An upright 16 kg brake motor, IEC 90 B14 (flange 140 mm, spigot 95 × 3, four M8 on 115 mm), stands on this part, which joins it to the worm housing of a rope hoist. Measured down from the motor's face, the housing's top is at 38 mm, with a 62 mm bore and four M6 threads on 76 mm, in line with the motor's screws; in that bore the top of a 6007 bearing lies at 41 mm and must be kept from rising. The worm's 35 mm end reaches up to 4 mm, needs a 35 × 52 × 7 lip seal against the oil below, and has an M6 set screw at 15 mm, halfway between two of the motor's screws, that must stay reachable; 24 a year.

Motor, seal and bearing share one axis, so this is a turned part, in 6061-T6. The motor side has a 95.02 mm recess, 4 mm deep for the 3 mm spigot. At the other end a 61.96 mm nose centres in the housing's bore and stops 0.2 mm above the bearing, so it limits the bearing without clamping it.

The 140 mm flange is 8 mm thick, and the neck below it 92 mm. That leaves room beside the neck for the heads of the M8 motor bolts, put in from below.

The M6 screws run down through the neck. Their heads are sunk 10 mm, which brings them level with the recess floor and clear of the spigot.

The seal sits between 21 and 28 mm down, on a step with a 44 mm opening. A 7 mm hole through the neck at 15 mm lets a key reach the set screw. It lies above the seal, so it also shows a leak.

The lip seal doesn't guard the face that lies on the housing at 38 mm, and if that were left dry, oil flung up through the bearing would weep out there. So it gets a thin film of liquid gasket, round the nose and each screw hole, before the M6 screws go in. They squeeze it until metal meets metal, so the nose keeps its 0.2 mm to the bearing.

The part in OpenSCAD (millimetres):

```openscad
// Motor flange. IEC 90 B14. It holds the worm's seal, and its nose keeps the upper bearing down. Its face on the housing gets liquid gasket.

$fn = 96;

CLEAR_6 = 6.6;  // clearance holes
CLEAR_8 = 9;
LEAD_IN = 0.5;
SLIP = 0.02;
BEARING_6007 = [35, 62, 14];  // bore, outside, width
WORM_FLANGE = 95;  // up from the wheel's axis: the motor's face, the housing's top, and the upper bearing's inner face
WORM_TOP = 57;
WORM_SHOULDER = 40;
WORM_PLAY = 0.2;
OIL_SEAL = [52, 7];
OIL_SEAL_BACK = 44;
BELL_NECK = 92;  // the motor flange, down from the motor's face
BELL_FLANGE = 8;
BELL_RECESS = 4;
BELL_SEAL = 28;
BELL_BOLTS = 76;
BELL_SINK = 10;
WORM_SCREW_Z = 15;
BELL_HOLE = 7;  // the hole lets a key reach the worm's set screw, and shows a leaking seal
SPOT_D_6 = 11;
PIN_PLAY = 0.04;
MOTOR_FLANGE = 140;  // IEC 90 B14 with brake
MOTOR_BOLTS = 115;
MOTOR_SPIGOT = 95;
eps = 0.01;

BELL_HIGH = WORM_FLANGE - WORM_TOP;
BELL_NOSE = WORM_FLANGE - WORM_SHOULDER - BEARING_6007[2] - WORM_PLAY;
recess = MOTOR_SPIGOT + SLIP;
nose = BEARING_6007[1] - PIN_PLAY;
bore = BEARING_6007[1] - 6;
lip = BELL_SEAL - OIL_SEAL[1] - 1;

BELL_PROFILE = [
    [recess, 0], [MOTOR_FLANGE, 0], [MOTOR_FLANGE, BELL_FLANGE],
    [BELL_NECK + 4, BELL_FLANGE], [BELL_NECK, BELL_FLANGE + 2], [BELL_NECK, BELL_HIGH],
    [nose, BELL_HIGH], [nose, BELL_NOSE], [bore, BELL_NOSE], [bore, BELL_SEAL + 3],
    [OIL_SEAL_BACK, BELL_SEAL + 3], [OIL_SEAL_BACK, BELL_SEAL],
    [OIL_SEAL[0], BELL_SEAL], [OIL_SEAL[0], lip], [bore, lip], [bore, BELL_RECESS],
    [recess, BELL_RECESS]
];

// A closed outline, run anticlockwise round the metal, with its square outer corners chamfered.
function broken(points, size = LEAD_IN) =
    let (n = len(points))
    [for (i = [0 : n - 1])
        let (
            a = points[(i + n - 1) % n],
            b = points[i],
            c = points[(i + 1) % n],
            u = (b - a) / norm(b - a),
            v = (c - b) / norm(c - b)
        )
        each cross(u, v) > 0.999 ? [b - u * size, b + v * size] : [b]];

module ring(d, count, start = 0) {
    for (k = [0 : count - 1])
        rotate([0, 0, start + k * 360 / count])
            translate([d / 2, 0, 0])
                children();
}

module rod(d, low, high) {
    translate([0, 0, low])
        cylinder(d = d, h = high - low);
}

// A turned profile (diameter, z).
module turned(profile) {
    rotate_extrude($fn = 240)
        polygon(broken([for (p = profile) [p[0] / 2, p[1]]]));
}

difference() {
    turned(BELL_PROFILE);
    ring(MOTOR_BOLTS, 4, 45)
        rod(CLEAR_8, -eps, BELL_FLANGE + eps);
    ring(BELL_BOLTS, 4, 45) {
        rod(CLEAR_6, -eps, BELL_HIGH + eps);
        rod(SPOT_D_6, -eps, BELL_SINK);
    }
    translate([0, 0, WORM_SCREW_Z])
        rotate([90, 0, 0])
            rod(BELL_HOLE, 0, BELL_NECK);
}
```
